A robot's carriage drags the moving end of a cable chain along its beam. Design the arm that joins the two.

Datum: the outer face of an aluminium block on the carriage (x = 0, outward positive), the carriage plate's top (z = 0) and the chain's centre plane (y = 0). The block's face runs from z = 0 to 89 and from y = -85 to 125, and can be tapped. The chain's end link sits on a level face at z = 96 with two M4 screws at x = 65, y = ±33.5. Its lines enter an opening in the wall above the block, from z = 97 upward; keep that free.

The chain weighs on the arm with 60 N and pushes or pulls with 100 N along x, at 25 mm above its seat, every cycle. Needed: 120 a year.

A level seat beside an upright face calls for an angle: 4 mm S235, laser-cut, bent once, tapped and zinc-plated. The part is 106 mm wide, which takes both chain screws with 19.5 mm to each edge.

The level leg reaches 85 mm out, 20 mm past the chain's screws, and its top lies at z = 96, just under the cable opening. The upright leg goes down to z = 29 and is held by two M6 screws, 60 mm apart at z = 49.

At those screws the chain's push has a lever of 72 mm and its weight one of 63 mm: 7.2 + 3.8 = 11 N m. The section between the holes has W = 92.8 x 4² / 6 = 247 mm³, so 45 MPa, which suits a load that reverses every cycle.

The M4 threads are cut straight into the 4 mm sheet, so no nuts have to be held below. The bend has an inside radius of 4 mm.

The part in CadQuery (millimetres):

```python
"""Tow arm. Carries the moving end of the traverse chain.

Drawn in the carriage's coordinates: the brief's datum, on the block's face, the chain's centre plane and the
carriage plate's top, lies at (230, 410, 846). The axes point the same way."""

import cadquery as cq

ARM_X = -200
M4_TAP, M6_CLEAR = 4, 6.6
LINK_PITCH = 50
LINK_H = 45
LINK_SOLE = LINK_H / 2 + 2.5  # from an end link's pins to the face that it is screwed to
BROAD_CHAIN = 95
TRAY_W = 106
BRACKET_T = 4
HOOD_X = 230
TRAY_Y = 410

# The pin of the traverse chain's last link
PIN_X, PIN_Z = 1480 - 1360 - ARM_X, 693 + 274

top = PIN_Z - LINK_SOLE
bend = 2 * BRACKET_T
inner = bend - BRACKET_T

# The bent sheet
piece = (
    cq.Workplane("XZ", origin=(0, TRAY_Y, 0))
    .moveTo(HOOD_X + 85, top)
    .lineTo(HOOD_X + bend, top)
    .tangentArcPoint((-bend, -bend))
    .lineTo(HOOD_X, 875)
    .lineTo(HOOD_X + BRACKET_T, 875)
    .lineTo(HOOD_X + BRACKET_T, top - bend)
    .tangentArcPoint((inner, inner))
    .lineTo(HOOD_X + 85, top - BRACKET_T)
    .close()
    .extrude(TRAY_W / 2, both=True)
)

# Clearance for the tow screws
tow_holes = (
    cq.Workplane("YZ", origin=(HOOD_X, TRAY_Y, 895))
    .rarray(60, 1, 2, 1)
    .circle(M6_CLEAR / 2)
    .extrude(BRACKET_T)
)

# Threads for the screws of the chain's last link
link_holes = (
    cq.Workplane("XY", origin=(PIN_X - LINK_PITCH / 2, TRAY_Y, top))
    .rarray(1, BROAD_CHAIN - 2 * 14, 1, 2)
    .circle(M4_TAP / 2)
    .extrude(-BRACKET_T)
)

result = piece.cut(tow_holes).cut(link_holes)
```
